Four of these hold a 20 kg resin-cast transformer to its steel frame and earth it, which makes 24,000 a year. Measured up from the frame face, an M12 bolt enters by up to 18 mm, a 2 mm steel earthing plate with a 20.2 mm opening lies at 8 mm and must be soldered on, and a coil passes above, so nothing may reach higher than 35 mm. Busbar forces in a fault pull each one out of the surrounding epoxy with 2.2 kN, and the bolt's tightening torque tries to turn it.

Brass solders to the plate, conducts and cuts fast, so the insert is turned from 22 mm hexagon bar. The first 8 mm stay hexagonal: the flats stop it from turning in the epoxy, and the step above them is the ledge on which the plate rests. From there it is 20 mm round, a 0.1 mm solder gap inside the opening.

The M12 thread is 20 mm deep, so an 18 mm bolt clamps before it runs out. The hole is blind and the 30 mm length leaves about 3 mm of brass beyond the drill point, which keeps resin out.

A groove 4 mm wide and 2 mm deep holds against pull-out. Its ring of 113 mm² carries 2.2 kN at 20 MPa. It starts 22 mm up, beyond the thread, so it doesn't thin the threaded wall.

The model, in CadQuery:

```python
"""Mounting insert, modelled upside down: the frame face is z = 0, and heights above it run toward -z."""

from math import cos, radians, tan
import cadquery as cq

M12 = (12, 1.75, 10.2, 32, 35)
EDGE, DRILL_POINT = 0.5, 118
MOUNT_THREAD = (*M12[:3], 20, 24)
MOUNT_AF, MOUNT_HEX_H, MOUNT_D, MOUNT_L, MOUNT_GROOVE = 22, 8, 20, 30, (22, 4, 2)


def drilled(d, depth):
    """The room of a drilled hole with its point, down from z = 0."""
    tip = -depth - d / 2 / tan(radians(DRILL_POINT / 2))
    return (
        cq.Workplane("XZ")
        .polyline([(0, 0), (0, tip), (d / 2, -depth), (d / 2, 0)])
        .close()
        .revolve(360, (0, 0, 0), (0, 1, 0))
    )


def blind_thread(d, pitch, drill, depth, drill_depth):
    thread = cq.Workplane("XY").circle(d / 2).extrude(-depth)
    return drilled(drill, drill_depth).union(thread)


def anchor_groove(d, start, width, depth):
    """The room of a groove that keys an insert into the resin."""
    return (
        cq.Workplane("XY")
        .workplane(offset=-start)
        .circle(d)
        .circle(d / 2 - depth)
        .extrude(-width)
    )


result = (
    cq.Workplane("XY")
    .polygon(6, MOUNT_AF / cos(radians(30)))
    .extrude(-MOUNT_HEX_H)
    .union(cq.Workplane("XY").circle(MOUNT_D / 2).extrude(-MOUNT_L))
    .faces("<Z")
    .edges()
    .chamfer(EDGE)
    .cut(anchor_groove(MOUNT_D, *MOUNT_GROOVE))
    .cut(blind_thread(*MOUNT_THREAD))
)
```
